A plastic flap, 116 mm wide and 38 mm long, keeps debris in a pool robot's basket when the pump stops, and this spring has to shut it; the flow must still open it by 70° with little loss. The flap turns on a 3 mm pin that lies 6 mm above the basket's floor, and when shut its upper face is 4.2 mm below the pin's axis, on the opposite side from the free floor. Along the pin there is 5.8 mm of room between the flap's ear and a rib. It works in chlorinated water, and 20,000 are needed a year.

A torsion spring round the hinge pin needs no room of its own. I wind it from 0.5 mm stainless spring wire at 4.2 mm mean diameter, which leaves 0.35 mm all round the pin. Some six turns at 0.7 mm pitch take 4.8 mm of the 5.8 mm available, with gaps so that the coils don't rub.

One 14 mm leg lies on the basket's floor, the other on the flap. The rate is about 0.11 N mm per degree. With 30° of preload the shut flap is held with about 3 N mm. At 70° more it is 11 N mm, or 0.6 N at the flap's middle; whether the flow holds it fully open is to be tested. Bending stress is then about 900 MPa, acceptable for hard-drawn wire.

As the flap opens, the coil unwinds and grows, so it can't grip the pin. Grade 301 will pit sooner than 316 in pool water; I accept that for a small replaceable part.

The part in build123d (millimetres):

```python
"""Flap spring."""

import math
from functools import cache
from build123d import *

BASKET_Z = 62.0
BASKET_WALL = 2.0
FLAP_AT = Vector(0, -31.0, 70.0)
FLAP_T = 1.8
COIL_R = 2.1
COIL_WIRE = 0.5
COIL_PITCH = 0.7
COIL_TURNS = 6
COIL_LEG = 14.0


def polar(radius, degrees):
    return Vector(radius, 0).rotate(Axis.Z, degrees)


FLAP_DROP = FLAP_AT.Z - BASKET_Z - BASKET_WALL


def flap_spring_path():
    """Round the flap's hinge: where each leg leaves the coil, in degrees from +x, so that its tip lies on the floor or on the flap."""
    reach, skew = math.hypot(COIL_R, COIL_LEG), math.degrees(math.atan2(COIL_LEG, COIL_R))
    dip = lambda drop: math.degrees(math.asin((drop - COIL_WIRE / 2) / reach))
    return skew - dip(FLAP_DROP), 180 + dip(FLAP_DROP - FLAP_T) - skew + 360 * COIL_TURNS


@cache
def make_flap_spring():
    """Wound along z, the pin's axis; y points up from the basket's floor, and the flap lies toward -x. It shuts the flap when the pump stops.
    Drawn as fitted, with the flap shut and 123 degrees between the legs, measured below the pin. Wound free, they stand at 93, which gives the 30 of preload."""
    first, last = flap_spring_path()
    coil = Rot(0, 0, first) * Edge.make_helix(COIL_PITCH, COIL_PITCH * (last - first) / 360, COIL_R)
    with BuildPart() as part:
        for path in (Edge.make_line(coil @ 0 + polar(0.1, first + 90), coil @ 0 + polar(COIL_LEG, first - 90)), coil, Edge.make_line(coil @ 1 + polar(0.1, last - 90), coil @ 1 + polar(COIL_LEG, last + 90))):
            with BuildSketch(Plane(origin=path @ 0, z_dir=path % 0)):
                Circle(COIL_WIRE / 2)
            sweep(path=path, is_frenet=True)
    return part.part


result = make_flap_spring()
```
